- Carries one side of a chest band up from the hip frame of a walking exoskeleton. The wearer leans forward on the band.
- Lower end: drops from above into a vertical through bore, 16.1 mm in diameter and 28 mm deep. Datum is the centre of this bore at its bottom face. An M5 stud crosses it from side to side at height 14 mm.
- Upper end: enters a plastic head whose vertical 16.2 mm bore is 51 mm nearer to the wearer's middle. That bore starts at height 210 mm and has its floor at 263 mm. An M4 screw crosses it from side to side at 247 mm.
- Load: 100 N forward, at height 261 mm.
- It is lifted out often, and meets sweat.
- Four a year.

The load bends the strut most where it leaves the lower bore: 100 N × 233 mm = 23.3 N m. A 16 × 2 mm tube has a section modulus of 275 mm³, so it sees 85 MPa. 6061-T6 yields at about 276, and anodising keeps sweat off it.

The 51 mm offset is made by two 24° bends of 65 mm radius, about four diameters, in one plane. The first starts 10 mm above the lower bore and the second ends 30 mm below the head, so both ends slide in straight.

The tube's foot is flush with the bottom of the lower bore, and its top stops 1 mm short of the head's floor. The 5.1 mm hole for the stud and the 4.5 mm hole for the screw go through both walls from side to side. For a forward load they lie on the neutral axis, where they cost almost no strength.

The part in OpenSCAD (millimetres):

```openscad
// Chest strut. x = 0 is the wearer's middle and z = 0 the height of the hip axis; the datum, the centre of the lower bore at its bottom face, is at (203, 0, 58).

$fn = 96;
eps = 0.01;

CLEAR_4 = 4.5;
RACE_T = 1;
CAGE_T = 2;
THRUST_T = 2 * RACE_T + CAGE_T;
WASHER_10_T = 2;  // ISO 7089
PLATE_T = 8;
COUPLING_T = 6;
PLATE_X = 176;
COUPLING_X = PLATE_X + PLATE_T + THRUST_T;
EYE_WIDTH = 14;  // ISO 8139
HIP_RAM_X = COUPLING_X + COUPLING_T + WASHER_10_T + EYE_WIDTH / 2;
SOCKET_Z = 72;
SOCKET_H = 28;
STRUT_D = 16;
STRUT_WALL = 2;
STRUT_TOP_X = 152;
STRUT_ANGLE = 24;
STRUT_R = 65;
KNOB_HOLE = 5.1;
STRUT_FOOT = SOCKET_Z - SOCKET_H / 2;
STRUT_KNEE = 110;
STRUT_TOP = 320;
STRUT_SHOULDER = STRUT_KNEE + (HIP_RAM_X - STRUT_TOP_X) / tan(STRUT_ANGLE);
HEAD_SCREWS = [305, 333];

BEND_STEPS = 24;
BEND_BACK = STRUT_R * tan(STRUT_ANGLE / 2);  // from a corner of the path to the start of its bend

// The path as [x, z, lean], lengthened by over at both ends.
function strut_path(over = 0) = [
    [HIP_RAM_X, STRUT_FOOT - over, 0],
    for (k = [0 : BEND_STEPS])
        let (a = STRUT_ANGLE * k / BEND_STEPS)
        [HIP_RAM_X - STRUT_R + STRUT_R * cos(a),
         STRUT_KNEE - BEND_BACK + STRUT_R * sin(a), a],
    for (k = [0 : BEND_STEPS])
        let (a = STRUT_ANGLE * (1 - k / BEND_STEPS))
        [STRUT_TOP_X + STRUT_R - STRUT_R * cos(a),
         STRUT_SHOULDER + BEND_BACK - STRUT_R * sin(a), a],
    [STRUT_TOP_X, STRUT_TOP + over, 0]
];

// A round bar of radius r along a path.
module bar(r, path) {
    n = $fn;
    last = len(path) - 1;
    polyhedron(
        points = [
            for (p = path, i = [0 : n - 1])
                let (a = 360 * i / n)
                [p[0] + r * cos(a) * cos(p[2]),
                 r * sin(a),
                 p[1] + r * cos(a) * sin(p[2])]
        ],
        faces = [
            [for (i = [0 : n - 1]) i],
            for (k = [0 : last - 1], i = [0 : n - 1])
                let (j = (i + 1) % n)
                [k * n + i, (k + 1) * n + i, (k + 1) * n + j, k * n + j],
            [for (i = [n - 1 : -1 : 0]) last * n + i]
        ],
        convexity = 4
    );
}

module cross_hole(x, z, d) {
    translate([x, 0, z])
        rotate([0, 90, 0])
            cylinder(d = d, h = 2 * STRUT_D, center = true);
}

difference() {
    bar(STRUT_D / 2, strut_path());
    bar(STRUT_D / 2 - STRUT_WALL, strut_path(eps));
    cross_hole(STRUT_TOP_X, HEAD_SCREWS[0], CLEAR_4);
    cross_hole(HIP_RAM_X, SOCKET_Z, KNOB_HOLE);
}
```
